A pipette's plunger needs a first stop that ends the dose and yields when pressed harder, and a firm second stop 2 mm lower; this part makes both. With the top of a fixed wall as datum, a steel washer 9.8 mm across, under a stem that widens to 10.1 mm within 12 mm, comes down to 3.5 mm at the first stop; a flat nut with a 10.9 mm bore limits the part's rise at 15.5 mm; an 8 mm neck passes up through an 8.4 mm hole in the wall to 6 mm; and a spring of 16 mm outside and 13.6 mm inside diameter stands on the wall and must be held at 14 mm, where it gives 14.7 N. It sits dry in a bore, 16.7 mm at the wall, 17 mm at 13.5 mm and threaded M18 x 1 above; the plunger takes 40 N, and 100,000 are made a year.

The washer has to stop 3.5 mm above the wall, yet the spring needs 14 mm of height. So the part is a cup with a flange: the cup hangs inside the spring, and the spring lifts it by the flange.

The cup is 12.6 mm outside, to clear the spring, and 10.5 mm inside, to clear the washer. An 8.4 mm hole in its floor lets the neck through. The washer then bears on a ring of π/4 x (9.8² - 8.4²) = 20 mm², so 40 N gives 2 MPa. Acetal carries that and slides dry in the bore, and it is moulded along its axis.

The 16.7 mm flange is squeezed directly between spring and nut, so the constant preload doesn't bend it. The cup's underside rests 2 mm above the wall. When it lands, the load goes straight through the 1.5 mm floor.

The model, in FreeCAD:

```python
"""Stop sleeve, upright, with the cup's underside at z = 0, which is 2 mm above the top of the wall.

STOP_Z, CAL_Z and CUP_Z are heights in the whole pipette, where the top of the wall is at 89.
"""

from math import radians, tan

import FreeCAD as App
import Part
from FreeCAD import Vector

DRAFT = 0.6
LEAN = tan(radians(DRAFT))
PLAY = 0.2
BLOW_OUT = 2
STOP_Z = 87
STOP_T = 2
TOP_BORE = 16.7
NECK_D = 8
CAL_Z = 104.5
CUP_D, CUP_WALL, CUP_FLOOR = 12.6, 1.05, 1.5
CUP_Z = STOP_Z + STOP_T + BLOW_OUT


def outline(*points):
    """A closed outline in the XZ plane, which holds the part's axis."""
    corners = [Vector(x, 0, z) for x, z in points]
    return Part.Face(Part.makePolygon(corners + corners[:1]))


top, r, hole = CAL_Z - CUP_Z, CUP_D / 2, NECK_D / 2 + PLAY
flange = TOP_BORE / 2
sleeve = outline((hole, 0), (r, 0), (r + top * LEAN, top - CUP_FLOOR), (flange, top - CUP_FLOOR), (flange, top),
                 (r - CUP_WALL + top * LEAN, top), (r - CUP_WALL, CUP_FLOOR), (hole, CUP_FLOOR)
                 ).revolve(Vector(0, 0, 0), Vector(0, 0, 1), 360)

result = sleeve
Part.show(result)
```
